Fixed on the 1.2 mm steel shaft of a small brushed motor, this pinion drives a brass wheel of 72 teeth, module 0.3 and shift -0.7, eight times slower and 12.05 mm away. From the motor's front face, its bearing boss ends at 0.8 mm, the wheel lies from 1.25 to 2.25 mm but can float 0.05 mm down and 0.15 mm up, the shaft ends at 2.4 mm, and a roof begins at 2.65 mm. The motor is fitted with the pinion already on it, through a 4.5 mm hole. It turns at up to 17,900 rpm and gives 9 mN m at stall; 50,000 a year.

The ratio leaves nine teeth. Unshifted they would be badly undercut, so they are moved out by 0.4 module, which also thickens the roots. The tips are then 3.5 mm across and pass the 4.5 mm hole with the pinion on its shaft.

A face of 1.4 mm, ending level with the shaft, covers the 1.0 mm wheel at both ends of its float.

Brass is enough for 9 mN m. The pinion is turned from bar, reamed and hobbed, with no heat treatment.

There is no room for a screw or key: only 0.5 mm of metal lies between bore and root. The 1.18 mm bore is pressed on with 0.02 mm of interference. Stall needs just 9 / (0.1 × π × 1.2² / 2 × 1.1) = 36 MPa of grip. The thin brass yields round the shaft, so the grip should be proved by a twist test.

The model, in build123d:

```python
"""Motor pinion. Its end toward the motor is at z = 0, which lies 1.0 mm out from the motor's front face."""

import math
from build123d import *

PRESSURE_ANGLE = 20
MOTOR_PINION = dict(module=0.3, teeth=9, shift=0.4, topping=0.05, backlash=0.0)


def tip_radius(gear):
    return gear["module"] * (gear["teeth"] / 2 + 1 + gear["shift"] - gear["topping"])


def root_radius(gear):
    return gear["module"] * (gear["teeth"] / 2 - 1.25 + gear["shift"])


BORE_CHAMFER = 0.15
MOTOR_PRESS = 0.02
MOTOR_SHAFT = 1.2
MOTOR_PINION_FACE = 1.4
MOTOR_PINION_BORE = MOTOR_SHAFT - MOTOR_PRESS


def gear_outline(gear):
    """Involute spur teeth, one of them centred on +x."""
    module, teeth = gear["module"], gear["teeth"]
    pressure = math.radians(PRESSURE_ANGLE)
    pitch, root, tip = module * teeth / 2, root_radius(gear), tip_radius(gear)
    base = pitch * math.cos(pressure)
    thickness = module * (math.pi / 2 + 2 * gear["shift"] * math.tan(pressure)) - gear["backlash"]

    def point(radius, side, turn=0.0):
        roll = math.acos(min(base / radius, 1))
        angle = turn + side * (thickness / (2 * pitch) + math.tan(pressure) - pressure - math.tan(roll) + roll)
        return radius * math.cos(angle), radius * math.sin(angle)

    start = max(base, root)
    with BuildLine() as tooth:
        for side in (-1, 1):
            Spline([point(start + (tip - start) * (k / 5) ** 1.5, side) for k in range(6)])
            if root < base:
                Line(point(root, side), point(base, side))
        RadiusArc(point(tip, -1), point(tip, 1), -tip)
        RadiusArc(point(root, 1), point(root, -1, 2 * math.pi / teeth), -root)
    with BuildSketch() as outline:
        make_face([edge.rotate(Axis.Z, 360 * k / teeth) for k in range(teeth) for edge in tooth.edges()])
    return outline.sketch


def half_section(points):
    """The section of a turned piece, from its (radius, z) corners."""
    with BuildSketch(Plane.XZ) as section:
        with BuildLine():
            Polyline(points, close=True)
        make_face()
    return section.sketch


def chamfered_bore(diameter, z0, z1, lead=BORE_CHAMFER):
    """A bore with a lead-in at each mouth."""
    radius = diameter / 2
    with BuildPart() as bore:
        revolve(half_section([(0, z0), (radius + lead, z0), (radius, z0 + lead), (radius, z1 - lead), (radius + lead, z1), (0, z1)]), Axis.Z)
    return bore.part


gear = MOTOR_PINION
face = MOTOR_PINION_FACE
bore = MOTOR_PINION_BORE

with BuildPart() as part:
    extrude(gear_outline(gear), face)
    add(chamfered_bore(bore, 0, face), mode=Mode.SUBTRACT)

result = part.part
```
